We need the lid over the battery in the foot of a hand-held pipette, 3,000 a year. Users open it rarely, with a small screwdriver, and wipe it with 70% ethanol.

Origin: mid-plane, top of the shells' ledge; y forward, z up.
- Ledge: 38 mm wide, front ending at y = 102.4 and rounded over 9.5 mm of depth. Inside it a deck rises to z = 10.5, 31 mm wide there; its rounded front ends at y = 98.9 on the ledge and y = 98.2 at the top.
- Handle: its front is at y = 15 on the ledge and y = 19 at z = 21, about 37 mm wide, rounded over some 15 mm of depth.
- Battery: 24 × 60, centred on y = 59, top at z = 18.8. A foam pad on it, 14 mm wide, 44 mm long and 5 mm thick, must be squeezed to 3–4 mm.
- Connector: 11 × 3.2, centred on y = 25.2, top at z = 16.8; it must not climb out.
- Each shell has a pad facing sideways, 16.3 mm from the mid-plane at y = 55.5, z = 4, with a pilot hole that widens inward from 1.5 to 1.65 mm, for a 2 × 7 mm thread-forming screw with a 3.8 mm countersunk head.

Stay below z = 31. The foam's push is the only steady load.

The lid has to follow the ledge and the handle, hold the battery down and come off easily. I mould it in ABS as an open hood with 1.6 mm walls. The sides lean 3.5°, which releases the mould and still clears the deck. It is 36.4 mm wide at the base, so a narrow step of ledge shows at the sides and the front and hides small mismatches. At the two front corners a radius of 8 mm in plan would overhang the ledge by up to 0.65 mm. I make it 11 mm outside and 9.4 mm inside, which leaves about 0.25 mm of ledge there and 0.3 mm to the deck. The roof's edge is rounded at the sides and front together, by 9 mm outside and 7.4 mm inside. The program rounds the two upright corners first, because the roof's rounding can only run round a corner of larger radius.

The top is crowned to z = 24. That leaves 3.6 mm over the battery at the mid-plane and 3.2 mm at the pad's edges, which squeezes the foam as asked. One rib, 6 × 1.2 mm, comes down from the roof to 0.3 mm above the connector and keeps it in place.

At the rear the hood is cut to the handle's shape with 0.2 mm of gap. The cut alone would run out to a feather edge at the sides. A sloping plane, at y = 6.5 at the base, trims it to a blunt land of 0.7–0.8 mm along the sides and opens the joint to some 2 mm at the skin. Two countersunk 2.2 mm holes in the sides take screws into the shell pads, with their heads flush.

The model, in build123d:

```python
"""Foot cover. Here the top of the ledge, the brief's z = 0, lies at z = 39."""

from math import cos, pi, radians, tan
from build123d import *

WALL = 1.6
DRAFT = 0.6  # degrees, on the rib and across the handle's sections
LEAN = tan(radians(DRAFT))
PLAY = 0.2
CREASE_Z = 31
LEDGE_Z = 39
DECK_Z = 49.5
LEDGE_ROW = (LEDGE_Z, -36.2, 102.4, 19)
HANDLE_ROWS = [(60, -32.9, 19, 18.5), (84, -27.5, 23.3, 17.8), (108, -20.9, 27.5, 17.2), (130, -14.4, 31.5, 16.6), (148, -8.7, 35.2, 16.2),
               (161, -4.7, 38, 16), (170, -2.9, 39.7, 16), (177, -3.6, 40.7, 16.6)]
RIM_ROW = (183, -7.3, 41.5, 18.3)
INSTEP_Y = 15  # the handle's front where it leaves the foot
HEEL = 0.7
SHIN = 0.8
SCOOP, SCOOP_Z, SCOOP_REACH = 2.5, 140, 32  # a hollow in the handle's front, far above the cover
COVER_Z, COVER_TOP, COVER_END, COVER_HALF = LEDGE_Z + 0.1, 63, 101, 18.2
COVER_LEAN, COVER_R, COVER_END_R, COVER_CROWN = 3.5, 9, 11, 1.8  # the roof's edge (COVER_R) runs round the front corners (COVER_END_R), so it is the smaller
COVER_SCREW_Y, COVER_SCREW_Z, COVER_SCREW_X = 55.5, 43, 17.9
CONNECTOR, CONNECTOR_Y = (11, 3.2, 6), 25.2


def mirror_x(shape):
    return shape.mirror(Plane.YZ)


def turned(*profile):
    """A solid of revolution about z from (radius, z) corners."""
    with BuildPart() as part:
        with BuildSketch(Plane.XZ):
            Polygon(*profile, align=None)
        revolve(axis=Axis.Z)
    return part.part


def scoop(z):
    return SCOOP * cos(pi / 2 * min(abs(z - SCOOP_Z) / SCOOP_REACH, 1)) ** 2


def boot_loft(rows, nose, x0):
    """Right half of a body through level sections with a round heel and a rounded front."""
    wires, full = [], 0.56
    for z, rear, front, half in rows:
        at = lambda x, y: (x, y, z + LEAN * x * (1 if z <= CREASE_Z else -1))  # the handle's sections fall slightly toward the sides
        depth = nose * half - 1.65 * scoop(z)
        a, b, c, d = at(x0, rear), at(half, rear + HEEL * half), at(half, front - depth), at(x0, front)
        wires.append(Wire([Edge.make_bezier(a, at(full * half, rear + LEAN * half), at(half, b[1] - full * HEEL * half), b), Edge.make_line(b, c),
                           Edge.make_bezier(c, at(half, c[1] + full * depth), at(full * half, front - LEAN * half), d), Edge.make_line(d, a)]))
    return Solid.make_loft(wires)


def inset(row, by, rise=0.0):
    z, rear, front, half = row
    return z + rise, rear + by, front - by, half - by


def handle_rows(wall):
    """The handle's sections at even steps, on a fair curve through its rows."""
    z, rear, _, half = LEDGE_ROW
    rows = [inset((z, rear, INSTEP_Y, half), wall, -wall), *(inset(r, wall) for r in HANDLE_ROWS), inset(RIM_ROW, 1.8 * wall, -wall * 0.7)]
    curve = Edge.make_spline([r[1:] for r in rows], parameters=[r[0] for r in rows]).geom_adaptor()
    levels = [rows[0][0] + (rows[-1][0] - rows[0][0]) * k / 30 for k in range(31)]
    return [(z, rear, front - scoop(z), half) for z in levels for rear, front, half in [curve.Value(z).Coord()]]


def hood(wall=0.0, below=0.0):
    """The foot cover's body, shrunk by wall, running on into the handle."""
    lean, eaves = tan(radians(COVER_LEAN)), COVER_TOP - COVER_CROWN - wall
    low, high = COVER_HALF - wall + below * lean, COVER_HALF - wall - (eaves - COVER_Z) * lean
    with BuildPart() as body:
        with BuildSketch(Plane.XZ.offset(10 + below)):
            with BuildLine():
                Polyline((-high, eaves), (-low, COVER_Z - below), (low, COVER_Z - below), (high, eaves))
                ThreePointArc((high, eaves), (0, COVER_TOP - wall), (-high, eaves))
            make_face()
        extrude(amount=-130)
        end = Plane((0, COVER_END - wall, COVER_Z), z_dir=(0, 1, lean))
        split(bisect_by=end, keep=Keep.BOTTOM)
        fillet(body.faces().sort_by(Axis.Y)[-1].edges().sort_by(Axis.Z)[1:3], COVER_END_R - wall)  # the two upright corners
        fillet(body.faces().sort_by(Axis.Z)[-1].edges().sort_by(Axis.Y)[1:], COVER_R - wall)  # the roof's edge at the sides and front
    return body.part


clear = boot_loft([inset(r, -PLAY, -0.3) for r in handle_rows(0)[:8]], SHIN, -0.5)
with BuildPart() as cover:
    add(hood())
    add(hood(WALL, 1), mode=Mode.SUBTRACT)
    add([clear, mirror_x(clear)], mode=Mode.SUBTRACT)
    with BuildSketch(Plane.XY.offset(DECK_Z + 0.6 + CONNECTOR[2])), Locations((0, CONNECTOR_Y)):  # keeps the battery's connector in its cradle
        Rectangle(6, 1.2)
    extrude(amount=COVER_TOP - 1.6 - DECK_Z - CONNECTOR[2], taper=-DRAFT)
    split(bisect_by=Plane((0, 6.5, COVER_Z), z_dir=(0, 1, -0.26)))  # a land in place of a feather edge
    for side in (1, -1):
        with Locations(Plane((side * COVER_SCREW_X, COVER_SCREW_Y, COVER_SCREW_Z), z_dir=(side, 0, 0))):
            add(turned((0, -3), (1.1, -3), (1.1, -0.9), (2.05, 0.05), (2.05, 1), (0, 1)), mode=Mode.SUBTRACT)

result = cover.part
```
